A drone's rotor arm folds by hand through 90° on one cross pin, and that pin is your part. It passes through two aluminium ears, each 8.3 mm thick, whose outer faces are 31 mm apart. Between them sits a 12 mm wide aluminium knuckle with a 1.2 mm friction washer on each side. The holes in ears and knuckle are 5.0 mm, and the washers' bores are 5.1 mm. At full thrust the knuckle pulls on the pin with 1.1 kN, square to its axis. The pin must not work out in flight through vibration, yet a mechanic should be able to remove it with simple hand tools. It lives in pesticide mist and is hosed down daily. We need 1,200 a year.

Shear is no problem: 1,100 N over two sections of 19.3 mm² is 29 MPa. Bending decides. Half the load acts about 8.3 mm from the reaction in the ear, giving 4.6 N m, or roughly 385 MPa in a 4.96 mm shank. A soft stainless such as 303 would yield, so I use 420 hardened to 48 HRC.

The pin is turned from bar, then hardened, and the shank is ground to 4.96 mm. That leaves 0.04 mm of play in the 5.0 mm holes.

An 8 mm head, 1.2 mm thick, stops it on one side. On the other, a groove of 4 mm diameter and 0.75 mm width takes a standard E-clip, which a mechanic can push off. The groove starts 31.1 mm from the head, so the clip has 0.1 mm of play over the ears. The shank ends 2.2 mm beyond the groove's near edge, with a 0.4 mm chamfer to find the holes.

CAD program (CadQuery, mm):

```python
"""Fold pin."""

import cadquery as cq

SLEEVE_W = 31
PIN_D, PIN_HEAD, PIN_HEAD_T, PIN_END = 4.96, 8, 1.2, 2.2
CLIP_GROOVE = 4
CLIP_T = 0.7


def turned(outline):
    """A solid of revolution about z from (radius, height) points."""
    return cq.Workplane("XZ").polyline(outline).close().revolve(360, (0, 0), (0, 1))


PIN_GROOVE_Z = -SLEEVE_W - 0.1
PIN_L = -PIN_GROOVE_Z + PIN_END
GROOVE_W = CLIP_T + 0.05

r, groove = PIN_D / 2, CLIP_GROOVE / 2

result = turned([
    (0, PIN_HEAD_T),
    (PIN_HEAD / 2 - 0.3, PIN_HEAD_T),
    (PIN_HEAD / 2, PIN_HEAD_T - 0.3),
    (PIN_HEAD / 2, 0),
    (r, 0),
    (r, PIN_GROOVE_Z),
    (groove, PIN_GROOVE_Z),
    (groove, PIN_GROOVE_Z - GROOVE_W),
    (r, PIN_GROOVE_Z - GROOVE_W),
    (r, 0.4 - PIN_L),
    (r - 0.4, -PIN_L),
    (0, -PIN_L),
])
```
